Each infrared ranger on a maze robot needs a mount that aims it within one degree and still does so after a crash. The ranger's own ears can't be used, because some are cut off.

Datum: deck surface under the middle of the ranger's back; y toward the lenses, z up.

- Ranger: body 29.5 wide, 7.2 deep, 13 high; optical axis at z 9.4. Its barrel, 8.4 high about that axis, runs forward from y 7.2 to 13.5. It weighs 3.6 g and pushes forward or back with 1.4 N in a crash of 40 g. The end of a wall can also knock on its lenses.
- Its connector hangs from the underside, 10.1 wide, between y 1.2 and 7.2, and goes down through the deck.
- The deck is 1.6 thick. It has holes of 2.5 at x ±10.4, y 3.7, and of 2.2 for M2 screws from below at x ±8.2, y 7.

Rangers are exchanged together with their mounts. 100 a year.

With no ears to screw to, the ranger is bonded in, and the mount is a channel that locates it. A lip 1.2 high stands behind the body: it sets the aim by the ranger's back and takes knocks on the lenses. In front, a step rises to z 5.2 and carries the barrel. Body and barrel offer about 200 mm² for adhesive, ample for 1.4 N. The floor is at 2.9, which puts the optical axis at 9.4.

Two pegs of 2.3 in the deck's holes set the angle. Their play of 0.2 over 20.8 is about half a degree. That holds for pegs true to size, but sintered nylon strays by up to 0.25: pegs of 2.05 have a play of 0.45, or 1.2 degrees, which misses the aim, and pegs of 2.55 don't enter. Their distance can stray by 0.25 too, where true pegs allow only 0.2, and a lip that strays as much over its length of 24 adds 0.6 degrees. So each mount is tried in a plate drilled like the deck before a ranger is bonded in. It passes if both pegs enter and a straight bar, laid against the lip, stays within 1.4 over 100 of the line of the holes, or 0.8 degrees, with the mount turned to either end of its play. The others are scrapped. The screws run from below into M2 inserts, in blind holes 3 wide and 2 deep, so the ranger comes off with its mount.

A gap 10.7 wide lets the connector through and leaves two legs joined by the step. The piece is 24 long, shorter than the ranger. It is sintered in PA12, flat, with the channel up.

CAD program (build123d, mm):

```python
"""Ranger seat."""

from build123d import *

BOARD_T = 1.6
PEG_D = 2.3
LEAD_IN = 0.4
RANGER_D = 7.2
RANGER_H = 13
BARREL_H = 8.4
WINDOW_W = 10.1
RANGER_BOARD_T = 1.2
SEAT_L, SEAT_BACK, SEAT_D, SEAT_H, PORT_PLAY = 24, 2.1, 11, 2.9, 0.3
LIP_T, LIP_H, LEDGE_T = 1.2, 1.2, (0.8, 1.8)  # the lip aims the ranger by its back, and takes a knock on the lenses; its ledge at tip and root
SEAT_SCREW_AT, SEAT_PEG_AT, INSERT_D, INSERT_L = (8.2, 7), (10.4, 3.7), 3, 2  # M2 heat-set inserts, blind from below
PH = dict(pitch=2, margin=1.95, wall=0.6, high=4.8, deep=6, lead=1.6, out=2, keyed=True)
UP, DOWN = (Align.CENTER, Align.CENTER, Align.MIN), (Align.CENTER, Align.CENTER, Align.MAX)
AHEAD = (Align.CENTER, Align.MIN, Align.MIN)
SEAT_HOLES, SEAT_PEGS = [[(s * x, y) for s in (-1, 1)] for x, y in (SEAT_SCREW_AT, SEAT_PEG_AT)]
PORT_SLOT = (WINDOW_W + 2 * PORT_PLAY, RANGER_BOARD_T + PH["high"] + 2 * PORT_PLAY)

step, rest = RANGER_D + PORT_PLAY, SEAT_H + (RANGER_H - BARREL_H) / 2
with BuildPart() as seat:
    with BuildSketch(Plane.YZ) as section:
        Polygon((SEAT_BACK, 0), (SEAT_D, 0), (SEAT_D, rest), (step, rest), (step, SEAT_H), (0, SEAT_H), (0, SEAT_H + LIP_H), (-LIP_T, SEAT_H + LIP_H),
                (-LIP_T, SEAT_H - LEDGE_T[0]), (SEAT_BACK, SEAT_H - LEDGE_T[1]), align=None)
        chamfer([v for v in section.vertices() if 0 <= v.X <= step and v.Y > SEAT_H + LEAD_IN], LEAD_IN)
    extrude(amount=SEAT_L / 2, both=True)
    with Locations((0, -LIP_T, 0)):  # passes the socket
        Box(PORT_SLOT[0], LIP_T + step, rest, align=AHEAD, mode=Mode.SUBTRACT)
    with Locations(*SEAT_HOLES):
        Cylinder(INSERT_D / 2, INSERT_L, align=UP, mode=Mode.SUBTRACT)
    with Locations(*SEAT_PEGS):
        Cylinder(PEG_D / 2, BOARD_T, align=DOWN)
    chamfer(seat.edges().group_by(Axis.Z)[0], LEAD_IN)

result = seat.part
```
